In an air-driven spindle cartridge for punch presses, a ground steel quill of 74.96 mm slides 25 mm at about 0.2 m/s without turning, and needs a rear guide that also closes its air cylinder; 150 are needed a year. The guide sits in an 88 mm bore shared by two housings, between a rear shoulder (79 mm bore, the datum) and a front one at 16 mm (86 mm bore); the housings meet at 5 mm, the front one's lead-in ends at 7 mm, and the guide must centre them. It holds dry air of 6 bar, which enters the 86 mm bore through a 1.5 mm hole at 18 mm, and stops the quill's 84.8 mm piston collar at 20 mm against 757 N; diametral play in bore and seat may total 0.09 mm, grease lies behind it, and a worn guide must come out by hand.

The guide rubs on steel and must come out by hand, so it is a slip-fit bush of CuSn12. Pressing it in would close the bore and call for reaming.

- **Fits:** 87.98 mm outside and 75 mm inside give 0.02 + 0.04 = 0.06 mm of play. Both are turned in one chucking, so the housings and quill share an axis.
- **Length:** the wide part is 15.9 mm long in a 16 mm space, so the housings close on each other and not on the bush.
- **Neck:** 82 mm across, it leaves a 2 mm ring for the air in front of the inlet hole. Its end stops the piston: 757 N on π/4 × (82² − 77²) = 624 mm² is 1.2 MPa; the knock is to be tested.
- **Seals:** the inner groove squeezes a 3 mm O-ring by 11%, since it slides. The outer one starts at 7.5 mm, past the lead-in, and squeezes a 2 mm ring by 20%.

CAD program (CadQuery, mm):

```python
"""Rear bush."""

import cadquery as cq

EDGE = 0.5
SLIP_FIT = 0.02
BEARING_W = 13
SEAL_DEPTH = 2.65
SEAL_W = 4.15
JOINT_DEPTH = 1.6
JOINT_W = 2.5
BODY_D = 115
REAR_L = 86
INPUT_AT = 1
INPUT_GAP = 14
RIB_AT = INPUT_AT + BEARING_W
ROOM_AT = RIB_AT + INPUT_GAP + BEARING_W
QUILL_D = 75
QUILL_AT = ROOM_AT + 1
PISTON_AT = 59
STOP_D = 82
GLAND_D, GLAND_SUNK, GLAND_SEAT_L, GLAND_PLAY = 88, 5, 11, 0.1  # rear bush, between a shoulder in each housing
GLAND_AT = REAR_L - GLAND_SUNK
GLAND_L = QUILL_AT + PISTON_AT - GLAND_AT
GLAND_SEAL_AT, JOINT_SEAL_AT = 8.5, 7.5


def rim(d, start, end, edge=EDGE):
    """A diameter with a chamfer at each end; a negative edge opens a bore."""
    return [(d - 2 * edge, start), (d, start + abs(edge)), (d, end - abs(edge)), (d - 2 * edge, end)]


GLAND_STEP = GLAND_SUNK + GLAND_SEAT_L - GLAND_PLAY
GLAND_OUTSIDE = [*rim(GLAND_D - SLIP_FIT, 0, GLAND_STEP, 0.3), (STOP_D, GLAND_STEP), (STOP_D, GLAND_L)]
GLAND_BORE = rim(QUILL_D, 0, GLAND_L, -EDGE)[:2] + rim(QUILL_D, 0, GLAND_L, -1)[2:]
GLAND_SEAL_GROOVE = (QUILL_D + 2 * SEAL_DEPTH, GLAND_SEAL_AT, SEAL_W)
JOINT_GROOVE = (GLAND_D - 2 * JOINT_DEPTH, JOINT_SEAL_AT, JOINT_W)


def inner_groove(d, z, width):
    return cq.Workplane("XY", origin=(0, 0, z)).circle(d / 2).extrude(width)


def outer_groove(d, z, width):
    return cq.Workplane("XY", origin=(0, 0, z)).circle(BODY_D / 2).circle(d / 2).extrude(width)


result = (
    cq.Workplane("XZ")
    .polyline([(d / 2, z) for d, z in GLAND_OUTSIDE + GLAND_BORE[::-1]])
    .close()
    .revolve(360, (0, 0, 0), (0, 1, 0))
    .cut(inner_groove(*GLAND_SEAL_GROOVE))
    .cut(outer_groove(*JOINT_GROOVE))
)
```
